Wire wound round the teeth of a motor stator must not touch the steel at the two ends of the stack, nor slip off inward or outward. From the stator's axis, the 24 teeth are 7.5 wide and run from 59.7 to 68.7, slots open to a 116.2 bore through 2.2 mouths, and slot paper stands 0.4 out of the stack; each coil builds up 3.16 in four layers, and its wire has to leave outward toward other coils. Above the stack there is 5.16 of height inside a 143 bore, the windings reach 80 °C, and both ends of 400 stators a year need covering.

One shape serves both ends, so a single mould makes 800 a year. PA6-GF30 in a flame-retardant grade is stiff enough for thin fences under winding tension.

Each tooth gets a cheek 1 thick, with its upper edges rounded to 0.6 so the wire bends without nicking its enamel. Fences inside and outside keep the coil in place. They stand 4.36 high, 0.2 above the last layer, and leave 0.8 of the room free.

The inner fence is cut through at each slot mouth, so the wire can enter. The outer fence has a notch 4 wide behind each tooth, where the wire passes out to the next coil. The slot paper fits against cheeks and fences and locates the piece, so it needs no pegs.

The model, in CadQuery:

```python
"""Large insulator. Covers one end of the stack, located by the liners: a rounded cheek on each tooth, and fences that keep the coils in."""

import cadquery as cq
from math import cos, radians

# shaft and rotor
rotor_d = 115
# stator
tooth_w = 7.5
shoe_t = 1.6
slot_depth = 9
slot_mouth = 2.2
wire_od = 0.79  # over the enamel
layers = (10, 10, 10, 6)  # turns; the last lies at the slot's back, which leaves the needle a lane of 2.4

SLOTS = 24
AIR_GAP = 0.6
TOOTH_ANGLE = 360 / SLOTS
CHEEK_T, CHEEK_R, FENCE_T, FENCE_PROUD, NOTCH_W = 1, 0.6, 1, 0.2, 4  # insulator, and the wire's way through its outer fence

coil_build = len(layers) * wire_od
end_turn_h = CHEEK_T + coil_build + FENCE_PROUD
stator_bore = rotor_d + 2 * AIR_GAP
shoe_r = stator_bore / 2 + shoe_t
back_r = shoe_r + slot_depth
coil_r = (shoe_r + back_r) / 2
insulator_r = back_r / cos(radians(TOOTH_ANGLE / 2)) + FENCE_T


def over_corners(flat_r):
    """The diameter over the corners of a polygon with a side per slot, from the radius to its flats."""
    return 2 * flat_r / cos(radians(TOOTH_ANGLE / 2))


cheek = (
    cq.Workplane("XY")
    .box(slot_depth + FENCE_T, tooth_w, CHEEK_T, centered=(True, True, False))
    .faces(">Z")
    .edges("|X")
    .fillet(CHEEK_R)
)
cheeks = (
    cq.Workplane("XY")
    .polarArray(coil_r, TOOTH_ANGLE / 2, 360, SLOTS)
    .eachpoint(lambda loc: cheek.val().moved(loc), True)
)

outer_fence = (
    cq.Workplane("XY")
    .circle(insulator_r)
    .polygon(SLOTS, over_corners(back_r))
    .extrude(end_turn_h)
)
notches = (
    cq.Workplane("XY", origin=(0, 0, CHEEK_T))
    .polarArray(back_r, TOOTH_ANGLE / 2, 360, SLOTS)
    .rect(4 * FENCE_T, NOTCH_W)
    .extrude(end_turn_h)
)

inner_fence = (
    cq.Workplane("XY")
    .polygon(SLOTS, over_corners(shoe_r))
    .polygon(SLOTS, over_corners(shoe_r - FENCE_T))
    .extrude(end_turn_h)
)
mouths = (
    cq.Workplane("XY")
    .polarArray(shoe_r, 0, 360, SLOTS)
    .rect(4 * FENCE_T, slot_mouth)
    .extrude(end_turn_h)
)

insulator = outer_fence.cut(notches).union(inner_fence.cut(mouths)).union(cheeks)

result = insulator
```
